A reel's drum is locked by a small pawl that travels round a fixed toothed ring. It must trail over the teeth when the drum turns one way, and prop the drum against 19 N m when it turns back. Over the ring's bare sectors it must straighten and be able to lean the other way.

- Pivot: a fixed pin, 16 mm in diameter and 14.5 mm long between its end faces, 72 mm from the drum's axis.
- Ring, as radii from that axis: tooth tips 57 mm, roots 52 mm with a 2.2 mm fillet, bare sectors 38 mm. The teeth cover the pin's length from 1.5 mm upward.
- A tension spring of 0.7 mm wire, 32 mm long when fitted, is anchored 118 mm from the axis, 3 mm above the pin's foot. It pulls 4 to 7 N.
- Damp and some grit; no regular greasing.
- 2,000 a year.

The nose is as long as the bare sectors allow: 32 mm from the pivot, which leaves 2 mm to the 38 mm radius. In a tooth's root it then leans about 44°, and its thrust passes about 50 mm from the drum's axis. That makes 19/0.05 = 380 N. A 22 mm nose would stand steeper and carry about 600 N.

The tip has a 2 mm radius and beds in the 2.2 mm root. It is 4 mm thick and 14 mm wide, but the teeth start 1.5 mm above the pin's foot and meet only 12.5 mm of that width, so it sees 7.6 MPa.

I mould it in glass-filled polyamide, which runs on a steel pin without regular grease. The bore has 0.3 mm of play and opens slightly with the draft. The wall round it is a little over 3 mm.

A 3 mm thick tail, opposite the nose, takes the spring's hook in a 3 mm hole 15 mm from the pivot. The spring pulls it outward, so the nose returns to the middle from either side.

The part in OpenSCAD (millimetres):

```openscad
/*
Pawl. The tip points along -X, at the drum's axis, and beds in the round root of a tooth; the spring hooks into the tail.
The origin is on the pivot's axis, 72 mm from the drum's, and Z points from the pin's foot to its head.
*/

$fn = 96;
eps = 0.01;

DRAFT = 0.6;
MOULD_R = 1;
BEARING_PLAY = 0.3;
PAWL_L = 32;
PAWL_W = 14;
PAWL_R = 11.5;
PAWL_ROOT = 8;
PAWL_TIP_R = 2;
PAWL_TAIL = 15;
PAWL_TAIL_T = 3;
PIVOT_D = 16;
HOOK_HOLE = 3;

// A moulded hole that has its size at z0 and opens toward z1.
module core_pin(d, z0, z1) {
    r0 = d / 2;
    r1 = r0 + abs(z1 - z0) * tan(DRAFT);
    over = sign(z1 - z0) * eps;
    dr = eps * tan(DRAFT);
    rotate_extrude()
        polygon([
            [0, z0 - over],
            [r0 - dr, z0 - over],
            [r1 + dr, z1 + over],
            [0, z1 + over]
        ]);
}

// A round boss that has its size at the top of the pawl and narrows downward.
module boss(r, h) {
    translate([0, 0, PAWL_W - h])
        cylinder(h = h, r1 = r - h * tan(DRAFT), r2 = r);
}

// The fillet between the flank and the round body touches the flank at this point
fillet_r = 2 * MOULD_R;
slope = atan2(PAWL_ROOT / 2 - PAWL_TIP_R, PAWL_L - PAWL_TIP_R);
flank_h = PAWL_ROOT / 2 * cos(slope);
along = -sqrt(pow(PAWL_R + fillet_r, 2) - pow(flank_h + fillet_r, 2));
flank_x = along * cos(slope) - flank_h * sin(slope);
flank_y = along * sin(slope) + flank_h * cos(slope);
center_x = flank_x - fillet_r * sin(slope);
center_y = flank_y + fillet_r * cos(slope);
tip_x = PAWL_TIP_R - PAWL_L;

// The corners between the flanks and the round body, hollowed by the fillets
module fillets() {
    difference() {
        linear_extrude(height = PAWL_W)
            polygon([
                [0, 0],
                [center_x, center_y],
                [flank_x + flank_y * tan(slope), 0],
                [center_x, -center_y]
            ]);
        for (side = [-1, 1])
            translate([center_x, side * center_y, 0])
                core_pin(2 * fillet_r, PAWL_W, 0);
    }
}

module nose() {
    boss(PAWL_R, PAWL_W);
    hull() {
        boss(flank_h, PAWL_W);
        translate([tip_x + PAWL_TIP_R * tan(slope), 0, 0])
            boss(PAWL_TIP_R / cos(slope), PAWL_W);
    }
    fillets();
}

module tail() {
    hull()
        for (x = [0, PAWL_TAIL])
            translate([x, 0, 0])
                boss(3 * HOOK_HOLE / 2, PAWL_TAIL_T);
}

difference() {
    union() {
        nose();
        tail();
    }
    core_pin(PIVOT_D + BEARING_PLAY, PAWL_W, 0);
    translate([PAWL_TAIL, 0, -eps])
        cylinder(h = PAWL_W + 2 * eps, d = HOOK_HOLE);
}
```
